Fingers and glass splinters must be kept out of the open gearing on which a glass lifter's head swivels. Measured up from the bearing's seat, the gear ring, 280 mm over its teeth, spans 5 to 55 mm; the pinion, 63.2 mm over its teeth, stands 163.6 mm from the ring's centre; the steel deck round the seat lies at 2 mm and reaches 150 mm from the centre, and further at the pinion; and a plate turning with the ring, 45° to each side, passes over at 55 mm, but at 53 mm beyond 148 mm from the centre. Round the back this plate reaches only 132 mm from the centre; a separate fixed cover lies over the pinion at 56 mm, from 139 mm outward. The guard carries no load but knocks, gets rained on, and 60 are made in a year.

One upright strip can follow ring and pinion together, so there is no joint where the two meet. I use 2 mm DC01, which rolls easily and welds to the deck. The strip is laser-cut to 51 mm wide and about 960 mm long, then rolled.

Its inner radius is 143 mm round the ring and 34 mm round the pinion, which clears the teeth by 3 mm and 2.4 mm. Straight runs join the two arcs. On the ring's side the outer face comes to 145 mm, so 5 mm of deck is left for the weld.

Standing on the deck at 2 mm, the strip ends at 53 mm, 2 mm below the turning plate where that lies at 55 mm. Beyond 148 mm from the centre the plate is at 53 mm too, and in the last 15° of its swing toward the pinion it passes over one of the straight runs, where a strip of full height would leave no gap and rub. So the top edge of each straight run is cut 2 mm lower, from 10 to 90 mm past the end of the ring's arc.

The strip alone doesn't close the gearing from above. Round the back the teeth stand out 8 mm from under the plate, in a slot 11 mm wide that lets in a fingertip or a splinter. I ask the turning plate's designer for a flat ring of 0.5 mm stainless sheet, 212 mm inside and 282 mm outside, with holes for the plate's bolts, clamped between gear and plate. Until it is fitted, the slot stays open. It leaves 2 mm to the strip and passes 0.5 mm below the pinion's cover. On each side of the pinion a hole about 13 mm wide would still stay open between flat ring, straight run and cover. So a corner of 1 mm sheet is welded onto each lowered edge, over its full 80 mm, and cut to clear the teeth of ring and pinion by 2 mm. Cut off square at 70 mm along the run, it would leave a gap up to 5 mm wide before the cover; at 90 mm it ends under the cover. Its top lies at 52 mm, 1.5 mm below the turning plate, which the flat ring lifts to 53.5 mm there.

The strip's ends do not meet: a slit of about 5 mm opposite the pinion takes up the error in rolled length. It too would let in splinters, so after rolling a piece of the same sheet, 20 mm wide, is welded over it from outside, from 5 mm up to the strip's top. The 3 mm left open below it lie lower than the teeth and let rain out.

The part in build123d (millimetres), with the corners and the piece over the slit welded on; the flat ring is a piece of its own:

```python
"""Swivel guard. z = 0 is its lower edge, on the deck 2 mm above the bearing's seat; the ring's centre is the origin, and the pinion lies toward +x."""

import math
from build123d import *

SHEET = 2
SEAT_CUT = 2  # height of the deck above the bearing's seat
SWIVEL_MODULE = 4
SWIVEL_TEETH = 68
SWIVEL_PINION_TEETH = 13
SWIVEL_SHIFT = 0.4
SWIVEL_CENTRES = SWIVEL_MODULE * ((SWIVEL_TEETH + SWIVEL_PINION_TEETH) / 2 + SWIVEL_SHIFT)
SWIVEL_H = 55
GUARD_R, PINION_GUARD_R, GUARD_GAP = 143, 34, 1
SWIVEL_GUARD_H = SWIVEL_H - SEAT_CUT - 2
RUN_ANGLE = math.degrees(math.acos((GUARD_R - PINION_GUARD_R) / SWIVEL_CENTRES))  # where the ring's arc ends and a straight run begins
LOWERED, LOWERED_RUN = 2, (10, 90)  # the top edge under the turning plate: its depth, and its ends along each straight run
CORNER_T, TOOTH_GAP = 1, 2  # the corners on the lowered edges, and their distance from the teeth
PATCH_W, PATCH_LOW = 20, 3  # the piece over the slit; rain runs out below it


def polar(r, angle, about=(0, 0)):
    return about[0] + r * math.cos(math.radians(angle)), about[1] + r * math.sin(math.radians(angle))


def heading(a, b):
    return math.degrees(math.atan2(b[1] - a[1], b[0] - a[0]))


def contour(*corners):
    """An outline, anticlockwise. (x, y) is a corner; (x, y, r) an arc about that centre, hollow if r is negative."""
    rounds = [(*c, 0)[:3] for c in corners]
    ways = [heading(a, b) - math.degrees(math.asin((b[2] - a[2]) / math.dist(a[:2], b[:2]))) for a, b in zip(rounds, rounds[1:] + rounds[:1])]
    with BuildSketch() as sketch:
        with BuildLine():
            for k, (a, b) in enumerate(zip(rounds, rounds[1:] + rounds[:1])):
                if a[2]:
                    TangentArc(polar(a[2], ways[k - 1] - 90, a), polar(a[2], ways[k] - 90, a), tangent=polar(1, ways[k - 1]))
                Line(polar(a[2], ways[k] - 90, a), polar(b[2], ways[k] - 90, b))
        make_face()
    return sketch.sketch


Z = Vector(0, 0, 1)
CUT = Mode.SUBTRACT
centres = SWIVEL_CENTRES
high = SWIVEL_GUARD_H
near, far, out = *LOWERED_RUN, GUARD_R + SHEET

with BuildSketch() as corners:  # from each lowered edge inward to the teeth
    for s in (1, -1):
        a = s * RUN_ANGLE
        add(contour(*[polar(along, a - s * 90, polar(r, a)) for r, along in ((0, near), (0, far), (out, far), (out, near))][::s]))
    Circle(SWIVEL_MODULE * (SWIVEL_TEETH / 2 + 1) + TOOTH_GAP, mode=CUT)
    with Locations((centres, 0)):
        Circle(SWIVEL_MODULE * (SWIVEL_PINION_TEETH / 2 + 1 + SWIVEL_SHIFT) + TOOTH_GAP, mode=CUT)

with BuildSketch() as patch:  # over the slit, from outside
    half = math.degrees(PATCH_W / 2 / out)
    Circle(out + SHEET)
    add(contour((0, 0), polar(2 * GUARD_R, 180 - half), polar(2 * GUARD_R, 180 + half)), mode=Mode.INTERSECT)
    Circle(out, mode=CUT)

with BuildPart() as part:
    with BuildSketch():
        add(contour((0, 0, GUARD_R + SHEET), (centres, 0, PINION_GUARD_R + SHEET)))
        add(contour((0, 0, GUARD_R), (centres, 0, PINION_GUARD_R)), mode=CUT)
        add(contour((0, 0), polar(2 * GUARD_R, 180 - GUARD_GAP), polar(2 * GUARD_R, 180 + GUARD_GAP)), mode=CUT)
    extrude(amount=high, dir=Z)
    extrude(Pos(0, 0, high - LOWERED) * corners.sketch, LOWERED, Z, mode=CUT)
    extrude(Pos(0, 0, high - LOWERED) * corners.sketch, CORNER_T, Z)
    extrude(Pos(0, 0, PATCH_LOW) * patch.sketch, high - PATCH_LOW, Z)

result = part.part
```
